Please design the insulating base that carries a live 600 V connector on an earthed panel and screens it from blocks on both sides. Datum: panel face, block centre.

- Panel: two 1/4 inch or M6 pan heads, 120.7 mm apart lengthwise, driven from the front.
- Connector: 81 long, 58.7 wide, 36 high. Two keys, 4 wide and 3.5 deep, cross its flat underside at 25 mm centres. Its clamping screws back out to 54.3 mm above the underside and must stay screened.
- Two M5 brass inserts, 9.5 x 15, 32 mm apart across the middle, faces flush under the connector. Each has two 2 mm grooves, 7.5 across, 5 mm apart about mid-length.
- Cover: two No. 6 thread-cutting screws, 68.6 mm apart across the middle.

Wrench torque is 42.4 N m about the depth axis. Expect -30 to 130 °C. Cables enter at both ends. Room: 90 x 155 x 90 deep. 20,000 a year; presses open one way only.

The base must stay stiff at 130 °C and insulate, so it is phenolic, compression moulded round the inserts. Its walls are drafted for a single straight pull.

The connector sits on a seat 24.4 mm above the panel, which leaves 9.4 mm of solid phenolic behind the 15 mm inserts. Its clamping screws then reach 24.4 + 54.3 = 78.7 mm, so the barriers go to 79.5 mm. They are 6.5 mm thick at the front and 8.8 mm at the floor, with three round ribs each. The middle ribs hold the cover's pilot holes.

The wrench's torque enters through two keyways, 5.5 mm deep with about 0.2 mm of play a side at the key tips. Phenolic cracks from tight corners, so their floors and ends are rounded R2.

Pockets in the back even out the sections. They leave 4 mm under the keyways and 19 mm bosses round the inserts. Counterbores of 13.5 mm take the panel screw heads.

The model, in FreeCAD:

```python
"""Base."""

import math

import FreeCAD as App
import Part
from FreeCAD import Vector

LENGTH, WIDTH, DEPTH = 139.7, 80.5, 79.5
DRAFT = 1
SLOPE = math.tan(math.radians(DRAFT))
FLOOR, TROUGH_W = 12.7, 64.8
CORNER_R, EDGE_R, ROOT_R = 12.7, 1, 1.2
RIB_D, RIB_SPAN, RIB_PITCH, RIB_BLEND = 7, 68.6, 39, 2.5
COVER_HOLE_D, COVER_HOLE_DEPTH, COVER_LEAD = 3.1, 9, 0.25  # pilots for No. 6 thread-cutting screws
MOUNT_PITCH, MOUNT_D = 120.7, 7.1  # 4.75 in centres, for 1/4 in or M6 panel screws
RECESS_D, RECESS_FLOOR, RECESS_R = 13.5, 6.5, 0.6  # for a 1/4 in pan head, ASME B18.6.3
EJECTOR_D, EJECTOR_SPAN, EJECTOR_DEPTH = 7, 38, 0.2  # ejector marks
SEAT, SEAT_L = 24.4, 63.5  # raised seat under the lug
KEYWAY_L, KEYWAY_DEPTH, KEYWAY_R, KEY_PLAY = 63.5, 5.5, 2, 0.3  # the ends run out into the barriers
SKIN, CORED_W, BOSS_D, POCKET_R = 4, 62, 19, 2  # cored back
CORED_DEPTH = SEAT - KEYWAY_DEPTH - SKIN
END_POCKET, END_POCKET_PITCH = (21, 30), (41, 97)
LUG_R = 0.6
KEY_W = 4
KEY_PITCH = 25
FIX_PITCH = 32
INSERT_D = 9.5
INSERT_L = 15
GROOVE_D, GROOVE_W, GROOVE_PITCH = 7.5, 2, 5  # two grooves against pull-out
FIXINGS = [(side * FIX_PITCH / 2, 0) for side in (-1, 1)]
EJECTORS = [(x * EJECTOR_SPAN / 2, y * RIB_PITCH) for x in (-1, 1) for y in (-1, 1)]


def circles(shape, radius):
    """The round edges of that radius."""
    return [e for e in shape.Edges if len(e.Vertexes) == 1 and abs(e.Length - 2 * math.pi * radius) < 1e-4]


def rectangle(length, width, z):
    """Centred rectangle at height z"""
    x, y = length / 2, width / 2
    return Part.makePolygon([Vector(-x, -y, z), Vector(x, -y, z), Vector(x, y, z), Vector(-x, y, z), Vector(-x, -y, z)])


def drafted(rounds, z, height):
    """Solid that starts at z and narrows with the draft.

    Its outline is a belt round the circles (x, y, radius), taken anticlockwise;
    a negative radius bends the belt inwards.
    """
    normals = []
    for (x1, y1, r1), (x2, y2, r2) in zip(rounds, rounds[1:] + rounds[:1]):
        lean = math.acos(round((r1 - r2) / math.hypot(x2 - x1, y2 - y1), 9))
        angle = math.atan2(y2 - y1, x2 - x1) - lean
        normals.append(Vector(math.cos(angle), math.sin(angle), 0))

    sections = []
    for level, inset in ((z, 0), (z + height, abs(height) * SLOPE)):
        arcs = []
        for i, (x, y, r) in enumerate(rounds):
            start, end = normals[i - 1], normals[i]
            middle = (start + end).normalize()
            arcs.append([Vector(x, y, level) + n * (r - inset) for n in (start, middle, end)])
        edges = []
        for arc, following in zip(arcs, arcs[1:] + arcs[:1]):
            edges.append(Part.Arc(*arc).toShape())
            if (following[0] - arc[2]).Length > 1e-6:
                edges.append(Part.LineSegment(arc[2], following[0]).toShape())
        sections.append(Part.Wire(edges))
    return Part.makeLoft(sections, True, True)


def insert_blank():
    """Outside of the insert; the knurl is drawn plain"""
    blank = Part.makeCylinder(INSERT_D / 2, INSERT_L, Vector(0, 0, -INSERT_L))
    for side in (-1, 1):
        start = Vector(0, 0, -INSERT_L / 2 + side * GROOVE_PITCH / 2 - GROOVE_W / 2)
        groove = Part.makeCylinder(INSERT_D, GROOVE_W, start).cut(Part.makeCylinder(GROOVE_D / 2, GROOVE_W, start))
        blank = blank.cut(groove)
    return blank


def lug_seat():
    """Seat of the lug; its two keyways take the wrench's torque and the cables' pull"""
    x, foot = -RIB_SPAN / 2, SEAT_L / 2
    top = foot - (SEAT - FLOOR) * SLOPE
    section = Part.makePolygon([
        Vector(x, -foot, FLOOR),
        Vector(x, foot, FLOOR),
        Vector(x, top, SEAT),
        Vector(x, -top, SEAT),
        Vector(x, -foot, FLOOR),
    ])
    seat = Part.Face(section).extrude(Vector(RIB_SPAN, 0, 0))
    seat = seat.makeFillet(ROOT_R, [
        e for e in seat.Edges if abs(e.CenterOfMass.z - SEAT) < 1e-3 and abs(e.CenterOfMass.y) > 1
    ])

    # The keyways have round floors and ends, as phenolic cracks from a tight corner
    spread = 2 * KEYWAY_DEPTH * SLOPE
    keyway = Part.makeLoft([
        rectangle(KEYWAY_L - spread, KEY_W + KEY_PLAY, SEAT - KEYWAY_DEPTH),
        rectangle(KEYWAY_L, KEY_W + KEY_PLAY + spread, SEAT),
    ], True, True)
    keyway = keyway.makeFillet(KEYWAY_R, [e for e in keyway.Edges if e.CenterOfMass.z < SEAT - 1])
    for side in (-1, 1):
        seat = seat.cut(keyway.translated(Vector(0, side * KEY_PITCH / 2, 0)))
    lips = [
        e for e in seat.Edges
        if abs(e.CenterOfMass.z - SEAT) < 1e-3
        and abs(e.CenterOfMass.x) < RIB_SPAN / 2 - 1
        and abs(e.CenterOfMass.y) < KEY_PITCH
    ]
    return seat.makeFillet(LUG_R, lips)


base = Part.makeLoft([
    rectangle(WIDTH, LENGTH, 0),
    rectangle(WIDTH - 2 * DEPTH * SLOPE, LENGTH - 2 * DEPTH * SLOPE, DEPTH),
], True, True)
base = base.makeFillet(CORNER_R, [
    e for e in base.Edges if abs(e.CenterOfMass.z - DEPTH) < 1e-3 and abs(e.CenterOfMass.y) > 1
])

# Trough; three round ribs stiffen each barrier
blend_x = TROUGH_W / 2 - RIB_BLEND
blend_y = math.sqrt((RIB_D / 2 + RIB_BLEND) ** 2 - (RIB_SPAN / 2 - blend_x) ** 2)
wall = [(blend_x, RIB_BLEND - LENGTH, RIB_BLEND)]
for y in (-RIB_PITCH, 0, RIB_PITCH):
    wall += [
        (blend_x, y - blend_y, RIB_BLEND),
        (RIB_SPAN / 2, y, -RIB_D / 2),
        (blend_x, y + blend_y, RIB_BLEND),
    ]
wall.append((blend_x, LENGTH - RIB_BLEND, RIB_BLEND))
trough = wall + [(-x, -y, r) for x, y, r in wall]
base = base.cut(drafted(trough, DEPTH, FLOOR - DEPTH))
roots = [e for e in base.Edges if abs(e.CenterOfMass.z - FLOOR) < 1e-3 and abs(e.CenterOfMass.x) > 1]
base = base.makeFillet(ROOT_R, roots)
end_face = min(base.Faces, key=lambda f: f.CenterOfMass.y)
rim = [e for e in end_face.Edges if e.CenterOfMass.z > 1]
base = base.makeFillet(EDGE_R, rim)  # the rim is rounded from end to end

base = base.fuse(lug_seat()).removeSplitter()

# Pockets in the back leave ribs and two solid bosses
near = SKIN / 2 + POCKET_R
far_x = CORED_W / 2 - POCKET_R
far_y = SEAT_L / 2 - SKIN - POCKET_R
boss_x = FIX_PITCH / 2
reach = math.sqrt((BOSS_D / 2 + POCKET_R) ** 2 - near ** 2)
pocket = drafted([
    (near, near, POCKET_R),
    (boss_x - reach, near, POCKET_R),
    (boss_x, 0, -BOSS_D / 2),
    (boss_x + reach, near, POCKET_R),
    (far_x, near, POCKET_R),
    (far_x, far_y, POCKET_R),
    (near, far_y, POCKET_R),
], 0, CORED_DEPTH)
pockets = [pocket, pocket.mirror(Vector(0, 0, 0), Vector(1, 0, 0))]
pockets += [p.mirror(Vector(0, 0, 0), Vector(0, 1, 0)) for p in pockets]
x, y = END_POCKET[0] / 2 - POCKET_R, END_POCKET[1] / 2 - POCKET_R
end_pocket = drafted([(-x, -y, POCKET_R), (x, -y, POCKET_R), (x, y, POCKET_R), (-x, y, POCKET_R)], 0, RECESS_FLOOR)
for i in (-1, 1):
    for j in (-1, 1):
        pockets.append(end_pocket.translated(Vector(i * END_POCKET_PITCH[0] / 2, j * END_POCKET_PITCH[1] / 2, 0)))
for pocket in pockets:
    base = base.cut(pocket)

# The inserts end blind in the bosses: no live metal is open to the panel
for x, y in FIXINGS:
    base = base.cut(insert_blank().translated(Vector(x, y, SEAT)))

# Holes, sized at their small ends and drafted to the front: panel screws, cover screws, ejector marks
mounts = [(0, side * MOUNT_PITCH / 2) for side in (-1, 1)]
covers = [(side * RIB_SPAN / 2, 0) for side in (-1, 1)]
for places, d, top, depth, slope in (
    (mounts, RECESS_D, FLOOR, FLOOR - RECESS_FLOOR, SLOPE),
    (mounts, MOUNT_D, RECESS_FLOOR, RECESS_FLOOR, SLOPE),
    (covers, COVER_HOLE_D, DEPTH, COVER_HOLE_DEPTH, SLOPE / 2),
    (EJECTORS, EJECTOR_D, FLOOR, EJECTOR_DEPTH, SLOPE),
):
    for x, y in places:
        base = base.cut(Part.makeCone(d / 2, d / 2 + depth * slope, depth, Vector(x, y, top - depth)))
base = base.makeFillet(RECESS_R, circles(base, RECESS_D / 2 + (FLOOR - RECESS_FLOOR) * SLOPE))
base = base.makeFillet(RECESS_R / 2, circles(base, RECESS_D / 2))
base = base.makeChamfer(COVER_LEAD, circles(base, COVER_HOLE_D / 2 + COVER_HOLE_DEPTH * SLOPE / 2))

result = base
Part.show(result)
```
